An action camera in its dive case, about 0.18 kg, rides on top of an underwater vehicle's bow. Design what joins the two; 12 a year.

The hull is a painted aluminium tube, 200 mm across, and may not be drilled. The mount's centre lies 17 mm behind the tube's end. A removable end cap begins just beyond, and must not be stuck down.

The case has two hinge fingers, each 3.2 mm thick and 15 mm across, centred 3.1 mm to each side of the middle, with an M5 hole. The hinge axis runs across the hull. The case's flat bottom is 11 mm above that axis, and reaches 24 mm to one side of it and 6 mm to the other. An M5 × 20 thumb screw and a domed nut, 8 mm across flats, clamp the hinge by hand. The camera should tilt at least 50° each way. Drag is about 4 N, in sea water and sun.

Bonding is the only fixing allowed, and the loads are a few newtons, so a printed ASA piece is enough. Its base is 44 mm round and hollowed to the 100 mm hull radius. The front 5 mm passes over the tube's end, so adhesive is kept back from there.

Three fingers, 2.8 mm thick at 6.2 mm pitch, leave slots of 3.4 mm for the case's two. Those are 3.2 mm thick, so each has 0.2 mm of play. Fingers of 3 mm would leave slots of just 3.2 mm, and the case might not go in. The mount's fingers are thin enough to flex, so the thumb screw clamps them and friction holds the tilt. The bolt hole is 5.5 mm.

On one side a 5 mm boss has a hexagon pocket, 8.4 mm across flats. It holds the 8 mm nut, so one hand can tighten the screw.

The hinge axis stands 19 mm above the skin and 9 mm above the base's top. The base curves down toward its edge, which makes room for the long side of the case to swing past 50° before it touches.

The model, in CadQuery:

```python
"""Camera mount. The origin is on the hinge axis: x runs across the hull, y aft and z up. MOUNT_TOP and HINGE_Z count from the hull's axis."""

import math

import cadquery as cq

HULL_D = 200
HULL_R = HULL_D / 2
CLEAR = {3: 3.4, 4: 4.5, 5: 5.5, 6: 6.6, 8: 8.4, 16: 16.5, 24: 24.5}
PRINT_PLAY = 0.2
MOUNT_D, MOUNT_TOP, HINGE_Z = 44, 110, 119
FINGER_T, FINGER_PITCH, FINGER_D = 2.8, 6.2, 15  # leaves slots of 3.4 for the case's 3.2 fingers
NUT_BOSS = 5


def saddle(r):
    """The hull's skin at that radius, to cut the base with."""
    return cq.Workplane("XZ").circle(r).extrude(200, both=True)


def finger(x, t, reach):
    """One finger of the camera's hinge, about the x axis."""
    r = FINGER_D / 2
    return (
        cq.Workplane("YZ", origin=(x - t / 2, 0, 0))
        .moveTo(-r, reach)
        .lineTo(r, reach)
        .lineTo(r, 0)
        .threePointArc((0, r), (-r, 0))
        .close()
        .extrude(t)
    )


HINGE_SIDE = FINGER_PITCH + FINGER_T / 2

top = MOUNT_TOP - HINGE_Z
mount = (
    cq.Workplane("XZ")
    .moveTo(0, top - 16)
    .lineTo(MOUNT_D / 2, top - 16)
    .lineTo(MOUNT_D / 2, top - 6)
    .radiusArc((MOUNT_D / 2 - 10, top), -14)
    .lineTo(0, top)
    .close()
    .revolve(360, (0, 0), (0, 1))
    .cut(saddle(HULL_R).translate((0, 0, -HINGE_Z)))
)
for x in (-FINGER_PITCH, 0, FINGER_PITCH):
    mount = mount.union(finger(x, FINGER_T, top - 4))

# the nut's boss
nut_r = (4 + PRINT_PLAY) / math.cos(math.radians(30))
nut = [(nut_r * math.cos(math.radians(a)), nut_r * math.sin(math.radians(a))) for a in range(30, 390, 60)]
boss = (
    cq.Workplane("YZ", origin=(-HINGE_SIDE, 0, 0))
    .circle(FINGER_D / 2 - 1)
    .polyline(nut)
    .close()
    .extrude(-NUT_BOSS)
)
bolt_hole = cq.Workplane("YZ").circle(CLEAR[5] / 2).extrude(20, both=True)

result = mount.union(boss).cut(bolt_hole)
```
